Design the rear end of a servo motor: it fixes the shaft, holds the encoder and houses the leads. Datum: joint face with the body, on the axis, y up, z into the body; seen from behind, x points left.

- Body, 142 mm square, with 83 mm flats between four corner channels (root radius 26 mm, opening outwards by 10° a side), which the cap must leave free for the mounting screws and their key: bore 131 H7, M5 threads at (±64.5, ±36), 3 mm dowel at (36, −64.5), 4 mm proud.
- Bearing 47 x 14 mm, its rear face 3 mm ahead of the datum, held both ways. 250 N radial, 520 N axial.
- Encoder: clamps in a 65 mm bore, 4 to 13 mm behind.
- From the stator: a socket 23.8 x 9.3 mm, long side tangential, at radius 46.5 and 6° from +x; a 7.6 mm sensor well at (26.8, −46.3). They end 5.4 and 6 mm behind.
- Top, at y = 71: two ports at x = ±19, 13.5 mm behind, each for a 15 mm bush with a 16 mm flange and M3 screws on a 20 mm square.
- Lid: joint 33 mm behind, M3 screws at (±36, ±63.5).
- An M4 earth lug.

IP64; 5,000 a year.

Everything behind the bearing must be reached from the rear, so the cap is an open box with a 4 mm web at the body end. It is gravity die cast in A356 and heat treated, since the bosses are too thick for a sound pressure casting. One slide forms the top and its ports.

The bearing sits between a shoulder and a circlip groove of 49.5 mm, which holds it in both directions. Seven low ribs tie its hub to the spigot. The encoder's 65 mm seat is turned true to the same spigot. The spigot has an O-ring groove.

Two windows in the web let the socket and the well through with at least 1.2 mm to spare, corners included.

The 5 mm top wall is too thin for M3 holes drilled 7.5 mm deep, so four ribs behind it take the threads. Side pockets with floors 10 mm behind the joint let 25 mm screws reach 15 mm into the body. The earth lug gets a post that ends 13 mm behind the joint.

The model, in CadQuery:

```python
"""Rear cap. Cast rear shield: fixed bearing, encoder seat and the room for the leads. Origin: its joint face."""

from math import cos, radians, sin, tan
import cadquery as cq

SIDE = 142
FLAT = 83  # each side, between two corner channels
CHANNEL_LEAN, CHANNEL_R, EDGE_R = 10, 26, 1
CAP_LEN = 33
TIE_X, TIE_Y = 64.5, 36  # the M5 screws that hold the shields
LEAD_IN = 0.5
DRAFT, CORE_DRAFT = 1.2, 2  # castings, outside and inside
CLEAR = {3: 3.4, 5: 5.5}
TAP_DRILL = {3: 2.5, 4: 3.3, 5: 4.2, 8: 6.8}
REGISTER_D, SPIGOT_PLAY, SPIGOT_LEN, SPIGOT_BORE = 131, 0.04, 9, 123
BODY_RING_D = 128
RING_GROOVE_AT, RING_GROOVE_W = 3.3, 2.7
REAR_DOWEL = (36, -64.5)
DOWEL_HOLE = 3.1
DOWEL_ROOM = 5
WEB = 4
RIB_T = 3.5
CAST_R = 2
ROOT_R = 1.5
REAR_BEARING = (20, 47, 14)
BORE_CLIP = (49.5, 1.85, 1.75, 4.4, 6.4)  # DIN 472 47 x 1.75
HUB_WALL = 4.5
REAR_HUB_LEN = 21
REAR_RIB_H = 6
SHOULDER_BORE, SHOULDER_AT, REAR_RIBS = 40, 3, range(45, 316, 45)
CAP_TAPER = 0.5  # draft over the cap's length; its top stays level
POCKET_AT, POCKET_R, POCKET_EDGE_R = 10, 6, 1.5
COVER_SCREW_X = 36
COVER_SCREW_Y = 63.5
PORT_X, PORT_AT, PORT_SCREWS = 19, 13.5, 20
CAP_WALL, ROOM_R, BOSS_R = 5, 3, 5
PORT_D, PORT_STEP, PORT_BORE, PORT_DEPTH = 16, 2.7, 15, 12  # the step carries the lead bush
PORT_THREAD, PORT_DRILL, PORT_RIB = 6.5, 7.5, (6.5, 10, 28)  # rib: width, depth, length
COVER_THREAD, COVER_DRILL = 8, 10
WINDOW_PLAY, WELL_HOLE = 1.5, 11  # in the web, round the stator's socket and the sensor's well
EARTH_AT, EARTH_BOSS, EARTH_H, EARTH_THREAD, EARTH_DRILL = (-28, 42), 10, 13, 8.5, 10
SLOTS = 12
PHASES, FIRST_TOOTH = 3, -30
START_ANGLE = 6
HEADER_R = 46.5
POWER_PLUG = (22, 7.5)
WELL_R = 53.5
WELL_TOOTH = -60
ENCODER_D = 65
ENCODER_SEAT_LEN = 14
PLUG_WALL = 0.9
DOWN = (0, 0, -1)
CORNERS = [(1, 1), (-1, 1), (-1, -1), (1, -1)]


def slope(length, angle):
    return length * tan(radians(angle))


def turned(x, y, angle):
    a = radians(angle)
    return x * cos(a) - y * sin(a), x * sin(a) + y * cos(a)


REAR_TIES = [(i * TIE_X, j * TIE_Y) for i, j in CORNERS]
COVER_SCREWS = [(i * COVER_SCREW_X, j * COVER_SCREW_Y) for i, j in CORNERS]
PORT_HOLES = [(i * PORT_SCREWS / 2, j * PORT_SCREWS / 2) for i, j in CORNERS]
TOP_HOLES = [(side * PORT_X + x, z - PORT_AT) for side in (1, -1) for x, z in PORT_HOLES]  # x and z on the cap


def bend(before, corner, after, r):
    """Where an arc of radius r that rounds the corner begins and ends."""
    come, go = (corner - before).normalized(), (after - corner).normalized()
    reach = r * tan(come.getAngle(go) / 2) if r else 0
    return corner - come * reach, corner + go * reach


def shape(corners, plane="XY"):
    """A polygon through corners (x, y) or (x, y, radius)."""
    points = [cq.Vector(c[0], c[1]) for c in corners]
    radii = [c[2] if len(c) > 2 else 0 for c in corners]
    bends = [bend(points[k - 1], points[k], points[(k + 1) % len(points)], r) for k, r in enumerate(radii)]
    path = cq.Workplane(plane).moveTo(bends[-1][1].x, bends[-1][1].y)
    for (start, end), r in zip(bends, radii):
        path = path.lineTo(start.x, start.y)
        if r:
            path = path.tangentArcPoint((end.x, end.y), relative=False)
    return path.close()


def block(x, y, length, width, r):
    """A rounded rectangle round (x, y)."""
    return shape([(x + i * length / 2, y + j * width / 2, r) for i, j in CORNERS]).val()


def tapped(size, thread, drill):
    """Half the section of a blind tapped hole that goes down from z = 0."""
    r, core = size / 2, TAP_DRILL[size] / 2
    return [(0, 0), (r + 0.3, 0), (r, -0.3), (r, -thread), (core, -thread), (core, -drill), (0, -drill - slope(core, 31))]


def drilled(d, depth):
    """Half the section of a blind, chamfered hole that goes down from z = 0."""
    return [(0, 0), (d / 2 + 0.3, 0), (d / 2, -0.3), (d / 2, -depth), (0, -depth - slope(d / 2, 31))]


def solid_of(corners):
    """What half a section (r, z) sweeps about z."""
    return shape(corners, "XZ").revolve(360, (0, 0, 0), (0, 1, 0))


def outline(inset=0):
    """The body's section, with four corner channels for the mounting screws and their key."""
    lean = radians(CHANNEL_LEAN)
    root = (FLAT / 2 + SIDE / 2 * tan(lean)) / (1 + tan(lean)) - inset / (cos(lean) + sin(lean))
    x = SIDE / 2 - inset
    corners = []
    for i, j in CORNERS:
        y = SIDE / 2 if j > 0 else SIDE / 2 - inset
        quarter = [
            (i * x, j * (root - (x - root) * tan(lean)), EDGE_R),
            (i * root, j * root, CHANNEL_R + inset),
            (i * (root - (y - root) * tan(lean)), j * y, EDGE_R),
        ]
        corners += quarter if i == j else quarter[::-1]
    return shape(corners).val()


def corner_cuts(x, y, r, size=30):
    """Four cuts that reach in from the corners and end, with radius r, round the screws at (+-x, +-y)."""
    return [block(i * (x - r + size / 2), j * (y - r + size / 2), size, size, r) for i, j in CORNERS]


def trimmed(wire, cuts):
    """The face inside a wire, less the cuts."""
    return cq.Face.makeFromWires(wire).cut(*[cq.Face.makeFromWires(c) for c in cuts]).Faces()[0]


def at_pocket_mouth(point):
    """Whether a point lies where a screw pocket meets the outline."""
    x, y = abs(point.x), abs(point.y)
    return x > TIE_X + 5 or (x > TIE_X - 7 and y > TIE_Y + 5)


def cap_rim():
    """The outline at which the rear cap meets its cover."""
    face = trimmed(outline(CAP_TAPER), corner_cuts(TIE_X, TIE_Y, POCKET_R + slope(CAP_LEN - POCKET_AT, DRAFT)))
    return face.fillet2D(POCKET_EDGE_R, [v for v in face.Vertices() if at_pocket_mouth(v.Center())]).outerWire()


def cap_room():
    """The room inside that rim, between the bosses of the cover screws."""
    face = trimmed(cap_rim().offset2D(-CAP_WALL)[0], corner_cuts(COVER_SCREW_X, COVER_SCREW_Y, BOSS_R))
    return face.outerWire().offset2D(-ROOM_R)[0].offset2D(ROOM_R)[0]


def drafted(wire, z, depth, draft):
    """A solid that goes down from z and widens by the draft."""
    end = wire.offset2D(slope(depth, draft))[0]
    return cq.Solid.makeLoft([wire.translate((0, 0, z)), end.translate((0, 0, z - depth))], True)


def spigot():
    """The outside of a shield's spigot with its O-ring groove, from the joint face to the tip."""
    r, groove = (REGISTER_D - SPIGOT_PLAY) / 2, BODY_RING_D / 2
    return [(r, 0), (r, RING_GROOVE_AT), (groove, RING_GROOVE_AT), (groove, RING_GROOVE_AT + RING_GROOVE_W),
            (r, RING_GROOVE_AT + RING_GROOVE_W), (r, SPIGOT_LEN - LEAD_IN), (r - LEAD_IN, SPIGOT_LEN)]


def windows():
    """Where the stator's socket and the sensor's well come through the cap's web."""
    length, width = (size + 2 * (PLUG_WALL + WINDOW_PLAY) for size in POWER_PLUG)
    socket = block(HEADER_R, 0, width, length, CAST_R).rotate((0, 0, 0), (0, 0, 1), HEADER_ANGLE)
    well = cq.Solid.makeCone(
        WELL_HOLE / 2, WELL_HOLE / 2 + slope(WEB, CORE_DRAFT), WEB, cq.Vector(*WELL_AT, 0), cq.Vector(*DOWN)
    )
    return [drafted(socket, 0, WEB, CORE_DRAFT), well]


def rear_cap_body():
    """The rear cap before its holes."""
    seat, hub, boss = REAR_BEARING[1] / 2, REAR_BEARING[1] / 2 + HUB_WALL, ENCODER_D / 2 + WEB
    groove, clip_at, step = BORE_CLIP[0] / 2, SHOULDER_AT + REAR_BEARING[2], SHOULDER_AT - WEB
    (rib_w, rib_depth, rib_len), post = PORT_RIB, EARTH_BOSS / 2

    body = cq.Workplane(obj=cq.Solid.makeLoft([outline(), outline(CAP_TAPER).translate((0, 0, -CAP_LEN))], True))
    pockets = [drafted(c, -POCKET_AT, CAP_LEN, DRAFT) for c in corner_cuts(TIE_X, TIE_Y, POCKET_R)]
    body = body.cut(cq.Compound.makeCompound(pockets))
    body = (
        body.edges()
        .filter(lambda e: e.BoundingBox().zlen > CAP_LEN / 2 and at_pocket_mouth(e.Center()))
        .fillet(POCKET_EDGE_R)
    )

    floor = cap_room().offset2D(-slope(CAP_LEN - WEB, CORE_DRAFT))[0]
    room = cq.Workplane(obj=drafted(floor, -WEB, CAP_LEN, CORE_DRAFT)).faces(">Z").edges().fillet(ROOT_R)
    body = body.cut(room)

    # ribs behind the top wall take the connector's screws
    for x in sorted({x for x, _ in TOP_HOLES}):
        foot = block(x, SIDE / 2 - 1 - rib_depth / 2, rib_w + 1, rib_depth, 2)
        body = body.union(cq.Workplane(obj=drafted(foot, -WEB, rib_len - WEB, -DRAFT)))

    earth = solid_of([(0, 0), (post + 2, 0), (post + 2, -WEB), (post, -WEB, ROOT_R),
                      (post - slope(EARTH_H - WEB, CORE_DRAFT), -EARTH_H), (0, -EARTH_H)])
    body = body.union(earth.translate((*EARTH_AT, 0)))

    body = body.union(solid_of([
        (SPIGOT_BORE / 2 - 0.4, 0, ROOT_R), (SPIGOT_BORE / 2 - 3, 0), (SPIGOT_BORE / 2 - 3, -1), (REGISTER_D / 2, -1),
        *spigot(), (SPIGOT_BORE / 2, SPIGOT_LEN)]))

    body = body.cut(cq.Workplane("XY").circle(ENCODER_D / 2).extrude(-WEB))
    body = body.union(solid_of([
        (seat + LEAD_IN, REAR_HUB_LEN), (seat, REAR_HUB_LEN - LEAD_IN), (seat, clip_at + BORE_CLIP[1]),
        (groove, clip_at + BORE_CLIP[1]), (groove, clip_at), (seat, clip_at), (seat, SHOULDER_AT),
        (SHOULDER_BORE / 2, SHOULDER_AT), (SHOULDER_BORE / 2, step), (ENCODER_D / 2, step),
        (ENCODER_D / 2, LEAD_IN - ENCODER_SEAT_LEN), (ENCODER_D / 2 + LEAD_IN, -ENCODER_SEAT_LEN),
        (boss, -ENCODER_SEAT_LEN), (boss + 0.5, -WEB, CAST_R), (boss + 4, -WEB), (boss + 4, 0),
        (boss + 1, 0, CAST_R), (boss - 2, SHOULDER_AT, CAST_R),
        (hub + slope(REAR_HUB_LEN - SHOULDER_AT, CORE_DRAFT), SHOULDER_AT, CAST_R), (hub, REAR_HUB_LEN)]))

    # radial ribs from the bearing hub out to the spigot
    inner, outer = hub - 1, SPIGOT_BORE / 2 + 1.5
    rib = cq.Workplane("XY").center((inner + outer) / 2, 0).rect(outer - inner, RIB_T).extrude(REAR_RIB_H, taper=CORE_DRAFT)
    for a in REAR_RIBS:
        body = body.union(rib.rotate((0, 0, 0), (0, 0, 1), a))

    for window in windows():
        body = body.cut(cq.Workplane(obj=window))
    return body


TEETH = [FIRST_TOOTH + 360 / SLOTS * k for k in range(PHASES)]  # angles of the stator teeth where the three phases start; the socket stands 6 degrees on from the middle one
HEADER_ANGLE = TEETH[1] + START_ANGLE
WELL_AT = turned(WELL_R, 0, WELL_TOOTH)

p = rear_cap_body()
p = p.cut(cq.Workplane("XY").pushPoints(REAR_TIES).circle(CLEAR[5] / 2).extrude(-POCKET_AT - 1))
p = p.cut(solid_of(drilled(DOWEL_HOLE, DOWEL_ROOM)).translate((*REAR_DOWEL, 0)))

cover_hole = solid_of(tapped(3, COVER_THREAD, COVER_DRILL)).rotate((0, 0, 0), (1, 0, 0), 180)
for x, y in COVER_SCREWS:
    p = p.cut(cover_hole.translate((x, y, -CAP_LEN)))

earth_hole = solid_of(tapped(4, EARTH_THREAD, EARTH_DRILL)).rotate((0, 0, 0), (1, 0, 0), 180)
p = p.cut(earth_hole.translate((*EARTH_AT, -EARTH_H)))

top_hole = solid_of(tapped(3, PORT_THREAD, PORT_DRILL)).rotate((0, 0, 0), (1, 0, 0), -90)
for x, z in TOP_HOLES:
    p = p.cut(top_hole.translate((x, SIDE / 2, z)))

port = solid_of([
    (0, 0), (PORT_D / 2 + 0.3, 0), (PORT_D / 2, -0.3), (PORT_D / 2, -PORT_STEP),
    (PORT_BORE / 2, -PORT_STEP), (PORT_BORE / 2, -PORT_DEPTH), (0, -PORT_DEPTH),
]).rotate((0, 0, 0), (1, 0, 0), -90)
for side in (1, -1):
    p = p.cut(port.translate((side * PORT_X, SIDE / 2, -PORT_AT)))

result = p
```
